The body of a removable mixing probe hangs in the sample and holds a spindle turning at 22,000 rpm. Count from its upper end. It enters a socket of 16 mm H7, 20 mm deep, and stops on its end face; a hand screw presses on it at 13 mm. A 10 mm coupling reaches 12 mm into it. The spindle is 6.35 mm thick and hangs in a ball bearing, 11 mm outside and 5 mm high, with its top at 16 mm; its unbalance turns with the shaft. At 126.5 mm an 18 mm stator screws in with an M12 × 1 left-hand stud, 6.5 mm long, holding a bush that needs wetting. Liquid stands up to 80 mm above that lower end and may climb inside, but must not reach the bearing. The probe is rinsed, drained and autoclaved at 121 °C. We make 3,000 a year.

Sample contact and the autoclave point to 316 stainless, and the round shape to turning.

The shank is 15.93 mm across, 0.07 mm under the socket, over 24 mm, with a lead-in at the top. Below it the body matches the stator's 18 mm, so no ledge catches sample at the joint.

A mouth of 11.2 mm, 16 mm deep, clears the coupling by 0.6 mm and lets the bearing pass to its seat. The seat is 10.985 mm, a press fit, since a turning unbalance would make a loose outer ring creep. A shoulder sets its depth.

The 9 mm bore leaves 1.3 mm round the spindle. The M12 × 1 thread is 7.5 mm deep, so the stator seats on its face.

Nothing seals the inside, so holes manage the liquid. A 4 mm hole, 9.5 mm above the lower end, wets the bush and drains the tube. A 7 mm hole spills rising liquid: its lower edge is at 83 mm, and the bearing starts at 105.5 mm.

CAD program (FreeCAD, mm):

```python
"""Large tube."""

import FreeCAD as App
import Part
from FreeCAD import Vector

SOCKET_BORE = 16
LARGE = {"d": 18, "shank": 24, "overflow": 7, "overflow_down": 40, "thread": 12}
TUBE_L, TUBE_BORE, SHANK_D = 126.5, 9, SOCKET_BORE - 0.07
LEAD_L, LEAD = 1.5, 0.4  # lead-in of the shank
MOUTH_D, MOUTH_L = 11.2, 16  # room for the coupling
BEARING_D = 11
BEARING_W = 5
BEARING_SEAT = BEARING_D - 0.015  # N7: unbalance turns with the shaft, so the outer ring sits tight
DRAIN_D, DRAIN_Z = 4, 9.5  # this side hole wets the bush
STATOR_PITCH = 1
TUBE_THREAD_L = 7.5
TUBE_CORE_L = 12
EDGE = 0.5  # usual chamfer


def revolved(*outline):
    """A half section of (radius, z) points, turned about z."""
    points = [Vector(r, 0, z) for r, z in outline]
    face = Part.Face(Part.makePolygon(points + points[:1]))
    return face.revolve(Vector(0, 0, 0), Vector(0, 0, 1), 360)


def tube_outline(size):
    """The tube's outside, as (radius, z) from its lower end."""
    r, shank, step = size["d"] / 2, SHANK_D / 2, TUBE_L - size["shank"]
    return [(r, 0), (r, step - abs(r - shank)), (shank, step), (shank, TUBE_L - LEAD_L), (shank - LEAD, TUBE_L)]


def tube_inside(size):
    """The tube's inside, as (radius, z), listed from the top down; z is measured from the lower end."""
    mouth, seat, bore = MOUTH_D / 2, BEARING_SEAT / 2, TUBE_BORE / 2
    thread, core = size["thread"] / 2, (size["thread"] - STATOR_PITCH) / 2
    mouth_z = TUBE_L - MOUTH_L
    seat_z = mouth_z - BEARING_W
    return [
        (mouth + EDGE, TUBE_L),
        (mouth, TUBE_L - EDGE),
        (mouth, mouth_z),
        (seat, mouth_z),
        (seat, seat_z),
        (bore, seat_z),
        (bore, TUBE_CORE_L),
        (core, TUBE_CORE_L),
        (core, TUBE_THREAD_L),
        (thread, TUBE_THREAD_L),
        (thread, 0),
    ]


def side_holes(size):
    """Height and diameter of the drain and of the overflow, which spills rising liquid below the ball bearing."""
    return [(DRAIN_Z, DRAIN_D), (TUBE_L - size["overflow_down"], size["overflow"])]


size = LARGE

tube = revolved(*tube_outline(size), *tube_inside(size))
for z, d in side_holes(size):
    # from the axis out through the -y wall
    tube = tube.cut(Part.makeCylinder(d / 2, size["d"], Vector(0, 0, z), Vector(0, -1, 0)))

result = tube
Part.show(result)
```
